- The part: a rear corner post of a machine's glazed hood, left or right. Datum: its foot, on a flat deck.
- The roof lies at 922 mm.
- Toward the other post: two horizontal rails, 40 mm square, centred at 20 and 902 mm. The lower one is bolted to the deck and holds the post's foot.
- Toward the front: three side rails, 40 mm square, centred at 20, 342 and 902 mm. The lowest is bolted to the deck; all the other rails end in a central M8 thread.
- A fixed 6 mm pane between 40 and 322 mm enters the front face by up to 10 mm.
- Outer face: two window hinges, on M5 screws at 437 and 807 mm. The window weighs 2.2 kg.
- Load: under 100 N of roof and rails.
- No screw head may stand out from the outer face.
- Indoors, visible; 400 a year.

Rails, a pane and hinges meet this post on three faces, so a slotted 40 x 40 mm profile in 6063 suits it. The 8.2 mm slots take the pane's edge and the hinges' nuts without machining. The post is sawn to 922 mm, drilled in a jig and anodised.

At 20 and 902 mm, 9 mm holes cross the post for the M8 bolts into the cross rails. A 13.5 mm counterbore opens only the slot's lips, so each head sinks to the slot's floor, 11 mm deep, and stays 3 mm below the outer face.

The two upper side rails' screws have their heads inside the front slot. Two 6 mm holes, at 342 and 902 mm, let a key reach them from behind. At 902 mm this hole crosses the bolt's, so the side rail is tightened first. The key holes go right through, and the same post, turned half round, serves left and right.

CAD program (CadQuery, mm):

```python
"""Rear post."""

import cadquery as cq

CLEAR = {3: 3.4, 4: 4.5, 5: 5.5, 6: 6.6, 8: 9}
COUNTERBORE = {3: 6.5, 4: 8, 5: 10, 6: 11, 8: 13.5}
DECK_Z = 738
PROFILE, SLOT, LIP, SLOT_DEPTH, CORE = 40, 8.2, 3, 11, 6.8
HOOD_TOP = 1660
SILL_Z = DECK_Z + PROFILE / 2
MID_RAIL_Z = 1080
TOP_RAIL_Z = HOOD_TOP - PROFILE / 2
POST_L = HOOD_TOP - DECK_Z


def mirrored_half(points):
    return points + [(-a, b) for a, b in reversed(points) if a]


def profile(length):
    """A length of profile up from z = 0."""
    half = PROFILE / 2
    slot = mirrored_half([(SLOT / 2, half + 1), (SLOT / 2, half - LIP), (10, half - LIP), (10, 13), (7.25, half - SLOT_DEPTH)])
    body = (
        cq.Workplane("XY")
        .box(PROFILE, PROFILE, length, centered=(True, True, False))
        .edges("|Z")
        .fillet(2)
    )
    groove = cq.Workplane("XY").polyline(slot).close().extrude(length)
    for angle in (0, 90, 180, 270):
        body = body.cut(groove.rotate((0, 0, 0), (0, 0, 1), angle))
    core = cq.Workplane("XY").circle(CORE / 2).extrude(length)
    corners = cq.Workplane("XY").rarray(30, PROFILE - 10, 2, 2).rect(5.6, 5.6).extrude(length)
    return body.cut(core).cut(corners)


def bolt_ways(body, plane, points):
    """Cross holes for M8 bolts whose heads go down to the floor of the slot."""
    return (
        body.copyWorkplane(plane)
        .pushPoints(points)
        .cboreHole(CLEAR[8], COUNTERBORE[8], LIP + 1, PROFILE)
    )


post = profile(POST_L)
post = bolt_ways(
    post,
    cq.Workplane("YZ", origin=(PROFILE / 2, 0, 0)),
    [(0, z - DECK_Z) for z in (SILL_Z, TOP_RAIL_Z)],
)
post = (
    post.copyWorkplane(cq.Workplane("XZ", origin=(0, -PROFILE / 2, 0)))
    .pushPoints([(0, z - DECK_Z) for z in (MID_RAIL_Z, TOP_RAIL_Z)])
    .hole(6, PROFILE)  # for the key
)

result = post
```
